1.2 million a year, so keep this one simple. Three of these rods, evenly spaced on a radius of 6.3 mm, join the hub of each large wheel on a toy robot to its drive disc.

The disc's outer face is 35.5 mm from the robot's middle plane, and the hub's inner face is at 81.5 mm. Both faces have round through holes of 3.5 mm for the rods. Their mouths are chamfered, to 4.3 mm across in the disc and 4.1 mm in the hub. The disc is 5.9 mm thick and the hub 6.5 mm. The rods also have to keep the two faces apart.

The ground pushes on the wheel with 0.6 N at 84 mm, and the drive torque is 6 N mm. A child fits the rods by hand without tools. They must hold when the wheel is lifted, and come out again for another model. It is used in dry rooms and on dry paths.

The faces are 46 mm apart, so that is the length between shoulders. The body is 4.8 mm thick, to give each 3.5 mm hole a shoulder to stop on. Its end chamfers are only 0.1 mm, which leaves a flat 4.6 mm across. That bears on a rim 0.15 mm wide round the disc's 4.3 mm mouth, and 0.25 mm wide in the hub. With 0.3 mm chamfers the flat would be only 4.2 mm across: the rod would wedge about 0.05 mm into the disc's mouth, and in the hub it would bear on a rim only 0.05 mm wide. Six shallow grooves ring it.

Both ends are hexagon pegs, 6.3 mm long and 3.45 mm across corners, so they slip in. Only a band 0.7 mm long, starting 3.2 mm from the shoulder, is 3.6 mm across. Its corners crush in the middle of the hole and hold with about 14 N, an estimate to be tested.

ABS is strong enough. Even if one rod took all the bending at the disc, 0.6 x 48.5 = 29 N mm over the peg's 2.8 mm³ gives about 10 MPa.

The rod is injection moulded lying down and parted through its axis, with two corners of each hexagon on the parting line. The bands then need no slide. Both ends are alike, so it can't be fitted the wrong way round.

The part in CadQuery (millimetres):

```python
"""Axle rod. Its shoulders are at Z = 0 and Z = rod_length."""

from math import cos, radians, sin
import cadquery as cq

hole_d = 3.5
crush, crush_band, crush_ramp = 0.1, 0.7, 0.3  # the band's corners are this much wider than the hole; its length and ramps
slip = 0.05  # play of what is only located
lead_in = 0.4
ring_x = 81.5
disc_x = 29.6
disc_width = 5.9
rod_d, rod_collar, rod_bays, rod_groove = 4.8, 4, 5, (1.2, 0.45)  # groove: width, depth
rod_length = ring_x - disc_x - disc_width
rod_peg_length = 6.3
peg_band = 3.2


def polar(r, angle):
    return (r * cos(radians(angle)), r * sin(radians(angle)))


def band(start):
    """A peg's band, as distances from its root."""
    return (start, start + crush_band)


def pegs(points, root, tip, *bands, hole=hole_d, corners=6, lead=lead_in):
    """Pegs along Z that slip in a round hole; only the corners of their bands crush."""
    length, loose, tight = abs(tip - root), hole - slip, hole + crush
    across = {0: loose, length - lead: loose, length: loose - 2 * lead}
    for start, end in bands:
        across |= {max(start - crush_ramp, 0): loose, start: tight, end: tight, end + crush_ramp: loose}
    sections = [
        cq.Wire.makePolygon(
            [
                cq.Vector(*polar(across[along] / 2, 360 * k / corners), root + (tip - root) * along / length)
                for k in range(corners)
            ],
            close=True,
        )
        for along in sorted(across)
    ]
    return cq.Workplane("XY").pushPoints(points).eachpoint(cq.Solid.makeLoft(sections, True))


r, (width, depth) = rod_d / 2, rod_groove
bay = (rod_length - 2 * rod_collar) / rod_bays

grooves = []
for k in range(rod_bays + 1):
    z = rod_collar + k * bay
    grooves += [(r, z - width / 2), (r - depth, z - width / 6), (r - depth, z + width / 6), (r, z + width / 2)]

# the end chamfers are small, so that the shoulders reach past the holes' chamfered mouths
profile = [
    (0, 0), (r - 0.1, 0), (r, 0.1),
    *grooves,
    (r, rod_length - 0.1), (r - 0.1, rod_length), (0, rod_length),
]

rod = (
    cq.Workplane("XZ")
    .polyline(profile)
    .close()
    .revolve(360, (0, 0, 0), (0, 1, 0))
    .union(pegs([(0, 0)], 0, -rod_peg_length, band(peg_band)))
    .union(pegs([(0, 0)], rod_length, rod_length + rod_peg_length, band(peg_band)))
)

result = rod
```
